A pole-mounted switch of about 113 kg is lifted by a rope sling up to 16 mm thick, which is slipped by hand under four hooks on its roof. Design the hook. It stands on the flat stainless roof, against an upright stainless wall 3 mm thick, 45 mm high and 45 mm wide, with free room above and on the side away from the wall. At worst two hooks carry everything, so allow 560 N straight up on one. It stays outdoors for the life of the switch, and 3,200 are needed a year.

The rope has to go in from below and stay in when it slackens, so the hook is a crook: a straight shank, a bend over the top and a tail that points down and outward. One bent rod does this with no joint of its own. Stainless 304 welds to the wall and lasts outdoors.

The shank runs straight for 52 mm, so the full 45 mm height of the wall is there for the weld and the bend starts above it. The bend has a 15 mm radius on the rod's centreline. That leaves 21 mm inside for the 16 mm rope. It turns through 158 degrees, and a 15 mm tail keeps the rope from slipping off until it has sunk by some 20 mm. A slacker rope drops below the tail's tip, which stands 42 mm above the roof, and can slide out. So the rope must be drawn taut by hand and seen to lie in all four hooks before each lift, and again whenever the switch has been set down.

The load hangs 15 mm from the shank. In 9 mm rod, 560 x 15 / 71.6 gives 117 MPa of bending. The curve raises this to about 160 MPa with the direct pull, still below the proof stress of some 205 MPa.

The model, in build123d:

```python
"""Lifting hook."""

from math import cos, radians, sin
from build123d import *

HOOK_D = 9
HOOK_R = 15
HOOK_H = 52
HOOK_SWEEP = 158
HOOK_TAIL = 15


def polar(length, angle, origin=(0, 0)):
    return origin[0] + length * cos(radians(angle)), origin[1] + length * sin(radians(angle))


def hook_line():
    end = polar(HOOK_R, 180 - HOOK_SWEEP, (HOOK_R, HOOK_H))
    with BuildLine(Plane.XZ) as line:
        Line((0, 0), (0, HOOK_H))
        ThreePointArc((0, HOOK_H), (HOOK_R, HOOK_H + HOOK_R), end)
        Line(end, polar(HOOK_TAIL, 90 - HOOK_SWEEP, end))
    return line.wire()


d = HOOK_D
line = hook_line()

with BuildPart() as rod:
    with BuildSketch(Plane(line @ 0, z_dir=line % 0)):
        Circle(d / 2)
    sweep(path=line)

result = rod.part
```
